Design the stiff disc inside a 300 mm rubber suction pad. The rubber is moulded onto its face and edge; behind, it is bolted to a flat 5 mm steel plate, 210 mm across. That plate's underside is the datum, 30 mm from the glass.

The rubber's friction face lies 24 mm from the datum and needs at least 8 mm of rubber behind it. The sealing lip needs at least 30 mm of free rubber outside the disc. Six M6 x 16 bolts with 1.6 mm washers come through the plate on a 160 mm circle. A G1/8 fitting for the vacuum hose screws in at 88 mm radius, midway between two bolts.

Vacuum reaches 72 kPa, and no air may leak past the bolts. The pad lifts up to 2.45 kN. Weight matters, as it hangs at the end of an arm. 1,200 a year.

Air must not get past the bolts, so their holes are blind: tapped 11 mm deep in a disc 15 mm thick, for bolts that enter 9.4 mm. That thickness is only needed round bolts and port. Inside the bolt circle the back is hollowed, 140 mm across, down to a 5 mm floor. At 72 kPa the floor sees 0.75 x 0.072 x (70/5)² = 11 MPa, which is little for 6061-T6.

The disc is 236 mm across, which leaves 32 mm for the lip. Its outer 18 mm is turned down to a 7 mm rim, so the rubber can wrap behind it and hold by shape as well as by its bond.

I start from a laser-cut disc of plate and turn rim and hollow. Then the bolt holes and the G1/8 port are drilled and tapped. Face and rim are blasted and primed for bonding.

The model, in CadQuery:

```python
"""Pad core. z = 0 is its face toward the glass; its back, z = 15, lies on the datum, the plate's underside."""

import cadquery as cq

G18 = 9.73
DRILL_POINT = 0.3
PAD_BACK_H = 30
CORE_D, CORE_BOSS_D, CORE_H, CORE_RIM = 236, 200, 15, 7
CORE_T = PAD_BACK_H - CORE_H
CORE_RECESS_D, CORE_FLOOR = 140, 5  # hollow inside the bolt circle; full vacuum puts 11 MPa on its floor
PAD_BOLT_D, PAD_BOLT_R, PAD_BOLTS, PAD_BOLT_START = 6, 80, 6, 30
PAD_TAP_DRILL, PAD_TAP_DEPTH, PAD_DRILL_DEPTH = 5, 11, 12.6  # blind, so the face stays airtight
PAD_PORT_R = 88


def revolved(points):
    """The half section, revolved about Z."""
    return cq.Workplane("XZ").polyline(points).close().revolve(360, (0, 0, 0), (0, 1, 0))


def tapped_hole(d, tapped, drill, drilled):
    """The room of a blind thread below z = 0, with its drill's point."""
    return revolved(
        [
            (0, 0),
            (d / 2, 0),
            (d / 2, -tapped),
            (drill / 2, -tapped),
            (drill / 2, -drilled),
            (0, -drilled - DRILL_POINT * drill),
        ]
    )


PAD_CORE = [(CORE_D / 2, 0), (CORE_D / 2, CORE_RIM), (CORE_BOSS_D / 2, CORE_RIM), (CORE_BOSS_D / 2, CORE_T)]
CORE_RECESS = [(0, CORE_FLOOR), (CORE_RECESS_D / 2, CORE_FLOOR), (CORE_RECESS_D / 2, CORE_T - 1), (CORE_RECESS_D / 2 + 1, CORE_T)]

bolt_hole = tapped_hole(PAD_BOLT_D, PAD_TAP_DEPTH, PAD_TAP_DRILL, PAD_DRILL_DEPTH).val()
bolt_holes = (
    cq.Workplane("XY")
    .polarArray(PAD_BOLT_R, PAD_BOLT_START, 360, PAD_BOLTS)
    .eachpoint(lambda loc: bolt_hole.moved(loc), True)
    .translate((0, 0, CORE_T))
)
port = cq.Workplane("XY").center(PAD_PORT_R, 0).circle(G18 / 2).extrude(CORE_T)

core = revolved([(0, 0), *PAD_CORE, *reversed(CORE_RECESS)]).cut(bolt_holes).cut(port)

result = core
```
